Last gear of a welding robot's torch axis: a pinion turns it, it turns the tool flange, and the torch cable passes through. Distances count forward from the rear face of its bearing.

- Crossed roller bearing 60 × 90 × 13; its inner ring must be clamped against the flange.
- Pinion: 14 teeth, module 1, 20°, profile shift +0.3, hardened; axis 40 mm away, adjustable; teeth from −16 to −3.6. Ratio 66 : 14.
- Gear room: 72 mm across, floor at −19.
- Fixed tube, 48 mm outside and 44 inside, ends at −14; a seal 48 × 58 × 4 runs on it.
- Tool flange: 60 mm recess from 13 to 15, six M3 screws on a 53 mm circle reaching 5.8 mm in.
- Torque 14 N m rated, 30 peak; in grease.
- Play at the flange must stay within minutes of arc.
- Quantity: 400 a year.

Play decides how this hub is made. A thin ring pulls out of round when it is quenched, so it is turned from 42CrMo4 bar already hardened and tempered to 36 HRC. The bearing seat is ground, and the teeth are hobbed last from that seat.

The 66 teeth have a shift of −0.3, which keeps the 40 mm centre distance with the pinion's +0.3. At rated torque they carry 14/0.033 = 424 N, and I estimate 800 MPa on the flanks against 900 allowed. Peaks of 30 N m raise that to about 1,170 MPa, so the flanks need a life test. The teeth are 14 mm wide, so the pinion's front end lies within them.

The ring's front face, solid from 60 to 63 mm, is the shoulder that clamps the bearing. The hub ends 0.2 mm short of the flange's recess, so the screws pull on the bearing. A thin collar behind the teeth holds the seal, and the bore is 44 mm.

CAD program (CadQuery, mm):

```python
"""Gear hub. z runs forward, and the rear face of the bearing is at z = 80."""

import math
import cadquery as cq

TOOL = 105
LEAD = 0.5  # lead-in chamfer of bores and pilots
PITCH = {3: 0.5, 4: 0.7, 5: 0.8, 6: 1, 8: 1.25, 10: 1.5, 16: 1.5, 25: 1.5}
TUBE = (48, 2)
TUBE_SEAL = (48, 58, 4)
WRIST_FRONT = -80
BORE = 44
HUB = 60
HUB_COLLAR = (62, -62)
CROSS_ROLLER = (60, 90, 13)
HUB_CIRCLE = 53
SPUR = 1
SPUR_TEETH = 66
SPUR_SHIFT = -0.3
RING_GEAR = (-66, -80)
BACKLASH = 0.02
HUB_SEAT = HUB - 0.01

ROLLER_FRONT = WRIST_FRONT - CROSS_ROLLER[2]
HUB_END = ROLLER_FRONT - 1.8
SCREW, SCREW_LENGTH = 3, 12
GRIP = HUB_END + TOOL - 4


def polar(radius, angle):
    return radius * math.cos(math.radians(angle)), radius * math.sin(math.radians(angle))


def spur_outline(plane, teeth, shift):
    """Involute teeth of 20 degrees; one stands on the first axis."""
    pitch, slope = SPUR * teeth / 2, math.radians(20)
    base, root, tip = pitch * math.cos(slope), pitch + (shift - 1.25) * SPUR, pitch + (shift + 1) * SPUR

    def involute(r):
        return math.sqrt(max(r * r / base ** 2 - 1, 0)) - math.acos(min(base / r, 1))

    def half(r):
        thickness = SPUR * (math.pi / 2 + 2 * shift * math.tan(slope)) - BACKLASH
        return math.degrees(thickness / (2 * pitch) + involute(pitch) - involute(r))

    low, foot = max(base, root + 0.3), math.degrees(0.18 / root)
    middle = low + (tip - low) * 0.45
    sketch = plane.moveTo(*polar(root, -half(low) - foot))
    for k in range(teeth):
        a = 360 * k / teeth
        if k:
            sketch = sketch.lineTo(*polar(root, a - half(low) - foot))
        sketch = (
            sketch.lineTo(*polar(low, a - half(low)))
            .threePointArc(polar(middle, a - half(middle)), polar(tip, a - half(tip)))
            .lineTo(*polar(tip, a + half(tip)))
            .threePointArc(polar(middle, a + half(middle)), polar(low, a + half(low)))
            .lineTo(*polar(root, a + half(low) + foot))
        )
    return sketch.close()


# ring gear
hub = spur_outline(
    cq.Workplane("XY", origin=(0, 0, -RING_GEAR[0])), SPUR_TEETH, SPUR_SHIFT
).extrude(RING_GEAR[0] - RING_GEAR[1])

# bearing seat
hub = (
    hub.faces(">Z").workplane()
    .circle(HUB_SEAT / 2).extrude(RING_GEAR[1] - HUB_END)
    .faces(">Z").edges().chamfer(LEAD)
)

# collar, with the seat of the tube seal
hub = (
    hub.faces("<Z").workplane()
    .circle(HUB_COLLAR[0] / 2).extrude(HUB_COLLAR[1] - RING_GEAR[0])
    .faces("<Z").workplane()
    .hole(TUBE_SEAL[1], HUB_COLLAR[1] - RING_GEAR[0])
    .faces("<Z").edges(cq.selectors.RadiusNthSelector(0)).chamfer(LEAD)
)

# clearance of the tube, and the bore
hub = (
    hub.faces("<Z").workplane()
    .hole(TUBE[0] + 1, HUB_COLLAR[1] - RING_GEAR[0] + 1)
    .faces("<Z").workplane()
    .hole(BORE)
)

# tapped holes of the flange screws
tap_depth = math.ceil(SCREW_LENGTH - GRIP + 2 * PITCH[SCREW])
drill = round(SCREW - PITCH[SCREW] + 0.01, 1)
drill_depth = tap_depth + 3 * PITCH[SCREW]
tapped = (
    cq.Workplane("XZ")
    .polyline([
        (0, 0),
        (SCREW / 2, 0),
        (SCREW / 2, -tap_depth),
        (drill / 2, -tap_depth),
        (drill / 2, -drill_depth),
        (0, -drill_depth - 0.3 * drill),
    ])
    .close()
    .revolve(360, (0, 0), (0, 1))
)
screw_holes = (
    cq.Workplane("XY", origin=(0, 0, -HUB_END))
    .polarArray(HUB_CIRCLE / 2, 30, 360, 6)
    .eachpoint(lambda place: tapped.val().moved(place), True)
)

result = hub.cut(screw_holes)
```
